An air cylinder has to press a roller against a cam that turns a wafer rotor upright, and this part joins the two. Its pivot is a 7.94 mm post with 4.98 mm between shoulder and clip; measured from the post, the cylinder's 6 mm clevis pin moves in a straight line 39.8 mm to the right, from 10 mm above to 10 mm below, in a fork 6 mm wide. The roller is a ball bearing of 16 mm with a 5 mm bore, mounted beside the lever, and must travel between points 39.8 mm to the left, 10 mm above and below; when it seats, a 30 mm hub is centred 27 mm from its axis. The cylinder pushes with up to 35 N, once per run, in a dry space. Build rate: 300 a year.

Both ends travel the same 20 mm, so the lever has equal arms: sqrt(39.8² + 10²) = 41 mm each. It swings 28 degrees.

The clevis pin runs straight while the lever's end follows an arc, so the pin's distance from the post varies between 39.8 and 41 mm. A slot of 8.1 x 6.1 mm lets it slide by 2 mm.

Laser-cut stainless plate, 4.76 mm thick, leaves 0.2 mm of play on the post and 0.6 mm on each side in the fork. The post's hole is reamed to 8 mm so that the roller follows a true path. The roller's hole is tapped M5, and the plate gives that thread about six turns, so no nut is needed.

The outline is 16 mm wide with round ends. At the roller it reaches 8 mm toward the hub, where 12 mm are free. Strength is no issue: 35 N x 41 mm = 1.4 N m, or 8 MPa across the drilled section at the pivot.

CAD program (FreeCAD, mm):

```python
"""Positioner arm."""

import FreeCAD as App
import Part
from FreeCAD import Vector

PLATE5 = 4.76
ARM_L = 41


def slot(length, width, height, x=0):
    r = width / 2
    c = length / 2 - r
    wire = Part.Wire([
        Part.LineSegment(Vector(x - c, -r, 0), Vector(x + c, -r, 0)).toShape(),
        Part.Arc(Vector(x + c, -r, 0), Vector(x + c + r, 0, 0), Vector(x + c, r, 0)).toShape(),
        Part.LineSegment(Vector(x + c, r, 0), Vector(x - c, r, 0)).toShape(),
        Part.Arc(Vector(x - c, r, 0), Vector(x - c - r, 0, 0), Vector(x - c, -r, 0)).toShape(),
    ])
    return Part.Face(wire).extrude(Vector(0, 0, height))


part = slot(2 * ARM_L + 16, 16, PLATE5)
part = part.cut(Part.makeCylinder(8 / 2, PLATE5))
part = part.cut(Part.makeCylinder(5 / 2, PLATE5, Vector(-ARM_L, 0, 0)))
part = part.cut(slot(8.1, 6.1, PLATE5, ARM_L - 0.6))

result = part
Part.show(result)
```
